The front of a benchtop furnace's cabinet ties base, deck and covers together and carries a 6 kg side-hinged door. 400 a year. In mm: x from centre, y back from its face, z above the bench.

- Base flange: screws at z 31, x 0 and ±120; they earth the frame, so their heads need bare seats
- Deck flange: z 179, x ±120; z 202, x ±197
- Side covers at x ±208.5; the right one's tapping screws at y 15, z 60, 290, 520
- Top cover's front lip: tapping screw at x -182, z 531
- Hinges, left: M5 at y 13, z 238, 268, 478, 508; pin at x -216, y -2
- Keeper, inside right: M4 at y 15, z 392, 408; pulled forward with 44 N
- Free for the plug: 240 square about z 345
- Free for the latch cam: to x 191, z 286 to 361
- Door switch at x -185, z 235, adjustable
- Latch switch at right, y 47, z 364; tie mount for its leads at y 77, z 360
- Two console hooks, 19 high, enter at x ±187.5, z 128 to 147, then lift 5
- Console leads pass below the door

Hinges, keeper and both switches must agree with each other, so one sheet carries them all: 1.5 mm DC01, laser-cut, bent and powder coated. The seats of the three base screws are masked from the powder, since these screws earth the frame.

It is a closed frame. A bar above the 376 x 305 mm opening joins the posts, and the right post is notched 3 mm for the cam.

Both outer edges turn back 28 mm. The door's 60 N at 216 mm loads hinges 240 mm apart with 60 x 216 / 240 = 54 N each. The pin lies 15 mm in front of the screws. Over 50 mm of flange, less two 6.4 mm holes, that gives 54 x 15 / 14 mm³ = 58 MPa. A hand leaning on the door is to be tested.

An ear lengthens the right flange to 88 mm for the latch switch. A tab bent from the left post holds the door switch; one of its two holes is a slot, so the switch can be turned about the other screw and set. The round hole starts 0.85 mm from the bend, where twice the sheet's thickness, 3 mm, is usual. Bending would pull it out of shape, so the laser cuts only a 2 mm pilot, and the hole is drilled to 3.4 mm after the tab is bent and before the frame is coated. Drilling takes off 0.7 mm all round, and the pilot's distortion with it. A hand drill reaches the tab through the opening, with 373 mm between tab and right post. The program builds the finished hole; the laser's flat pattern has the pilot.

The console's slots are 20.5 mm high, so a 19 mm hook enters before it lifts. A 350 x 116 mm window passes the leads.

CAD program (OpenSCAD, mm):

```openscad
// Front frame.

$fn = 96;
eps = 0.01;

FRONT = [90, 0, 0];  // turns +z to the way that a hole faces
LEFT = [0, -90, 0];
RIGHT = [0, 90, 0];
BOTH = [-1, 1];

T = 1.5;  // thickness
R = 1.5;  // inner bend radius
BEND = T + R;
CLEAR = 4;  // holes for tapping screws of 3.5
PILOT = 2.8;
M4_CLEAR = 4.5;
M3_CLEAR = 3.4;
STANDOFF = 4.2;
HALF = 210;
TOP = 555;
FOOT = 15;
POST = 188;  // the opening in the front
SILL = 212;
LINTEL = 517;
LAP = 28;
NOTCH_W = 3;  // in the right post, for the cam
NOTCH_Z = [286, 361];
SEAM_X = 197;  // line of the cabinet's screws
HOOK_X = 189;
HOOK_Z = 140;
HOOK_W = 14;
HOOK_EAR = 5;
HOOK_PLAY = 0.5;
AXIS_Z = 345;
GAP = 4;
LEAF = 6;
HINGE_PITCH = 30;
HINGE_Z = [253, 493];
PIN = [-HALF - LEAF, -GAP / 2];
KEEPER_Z = [324, 343, 385, 415];
SWITCH_T = 10.3;  // V3 microswitch, holes at 22.2 x 10.3; it is set in a slot
SWITCH_HOLES = [[-11.1, 5.15], [11.1, -5.15]];
SWITCH_SET = 1.2;
SWITCH = [-POST + BEND + SWITCH_T, 10.7, 235];
SWITCH_POST = 7;  // a second V3 lies behind the keeper, where only the latched cam reaches it
SWITCH_EAR = [88, 30];
LATCH_SWITCH = [HALF - T - SWITCH_POST - SWITCH_T, 47.5, AXIS_Z + 18.5];
MOUNT_D = 6.4;
MOUNT = [HALF - T, 77, 360];
FRAME_SCREWS = [for (x = [-120, 0, 120]) [x, 0, 31]];
DECK_SCREWS = [for (p = [[SEAM_X, 202], [120, 179]], s = BOTH) [s * p[0], 0, p[1]]];
SIDE_SCREWS = [for (z = [60, 290, 520]) [HALF, 15, z]];  // the right side is the service cover: it comes off the standing furnace
TOP_SCREW = [-182, -T, 531];
KEEPER_SCREWS = [for (z = [KEEPER_Z[2] + 7, KEEPER_Z[3] - 7]) [HALF, 15, z]];
BODY_HINGE_SCREWS = [for (z = HINGE_Z, t = BOTH)
    [PIN[0], PIN[1] + HINGE_PITCH / 2, z + t * HINGE_PITCH / 2]];

// A box between two corners.
module block(a, b) {
    translate(a) cube(b - a);
}

module holes(places, way, d, depth = 12) {
    for (p = places)
        translate(p) rotate(way) translate([0, 0, -depth])
            cylinder(d = d, h = depth + eps);
}

// Section of a flange: the sheet's edge is at x = 0, its outer face at y = 0.
module flange(flat) {
    steps = 24;
    polygon(concat(
        [[-T, 0]],
        [for (i = [0 : steps]) let (a = 90 * i / steps) [BEND * sin(a), BEND - BEND * cos(a)]],
        [[BEND, BEND + flat], [R, BEND + flat]],
        [for (i = [steps : -1 : 0]) let (a = 90 * i / steps) [R * sin(a), BEND - R * cos(a)]],
        [[-T, T]]
    ));
}

// The front sheet with a flange along each side.
module pan() {
    edge = HALF - T - BEND;
    translate([0, 0, FOOT]) linear_extrude(TOP - T - FOOT) {
        translate([-edge, 0]) square([2 * edge, T]);
        for (side = [0, 1])
            mirror([side, 0]) translate([edge, 0]) flange(LAP - BEND);
    }
}

module openings() {
    block([-POST, -eps, SILL], [POST, T + eps, LINTEL]);
    block([-POST, -eps, TOP - BEND - 0.5], [POST, T + eps, TOP]);
    block([POST - eps, -eps, NOTCH_Z[0]], [POST + NOTCH_W, T + eps, NOTCH_Z[1]]);
}

// way for the wires, and slots for the console's hooks
module console_openings() {
    translate([0, T + eps, 0]) rotate(FRONT) linear_extrude(T + 2 * eps) {
        translate([0, 102]) offset(r = 10) square([350 - 20, 116 - 20], center = true);
        for (s = BOTH)
            translate([s * (HOOK_X - BEND / 2), HOOK_Z - (HOOK_EAR + HOOK_PLAY) / 2])
                square([BEND + 4 * HOOK_PLAY, HOOK_W + HOOK_EAR + 3 * HOOK_PLAY], center = true);
    }
}

module door_switch_holes() {
    translate(SWITCH) rotate(LEFT) rotate(180)
        translate([0, 0, SWITCH_T - eps]) linear_extrude(T + 2 * eps) {
            translate(SWITCH_HOLES[0]) circle(d = M3_CLEAR);  // laser-cut at 2, drilled to size after bending
            translate(SWITCH_HOLES[1]) rotate(65) hull()
                for (s = BOTH) translate([s * SWITCH_SET, 0]) circle(d = M3_CLEAR);
        }
}

module latch_switch_holes() {
    translate(LATCH_SWITCH) rotate(RIGHT) rotate(-90)
        for (p = SWITCH_HOLES)
            translate([p[0], p[1], SWITCH_T + SWITCH_POST - T - eps])
                cylinder(d = STANDOFF, h = 12);
}

difference() {
    union() {
        difference() {
            pan();
            openings();
        }
        // carries the latch switch
        block([HALF - 2 * T, LAP - T, LATCH_SWITCH[2] - SWITCH_EAR[1] / 2],
              [HALF - T, SWITCH_EAR[0], LATCH_SWITCH[2] + SWITCH_EAR[1] / 2]);
        // carries the door switch
        translate([-POST, 0, SWITCH[2]]) linear_extrude(34, center = true) flange(19);
    }
    console_openings();
    door_switch_holes();
    holes(concat(FRAME_SCREWS, DECK_SCREWS), FRONT, CLEAR);
    holes(KEEPER_SCREWS, RIGHT, M4_CLEAR + 0.5);
    holes([TOP_SCREW], FRONT, PILOT);
    holes(SIDE_SCREWS, RIGHT, PILOT);
    latch_switch_holes();
    holes([MOUNT - [T, 0, 0]], LEFT, MOUNT_D);
    holes(BODY_HINGE_SCREWS, LEFT, 6.4);
}
```
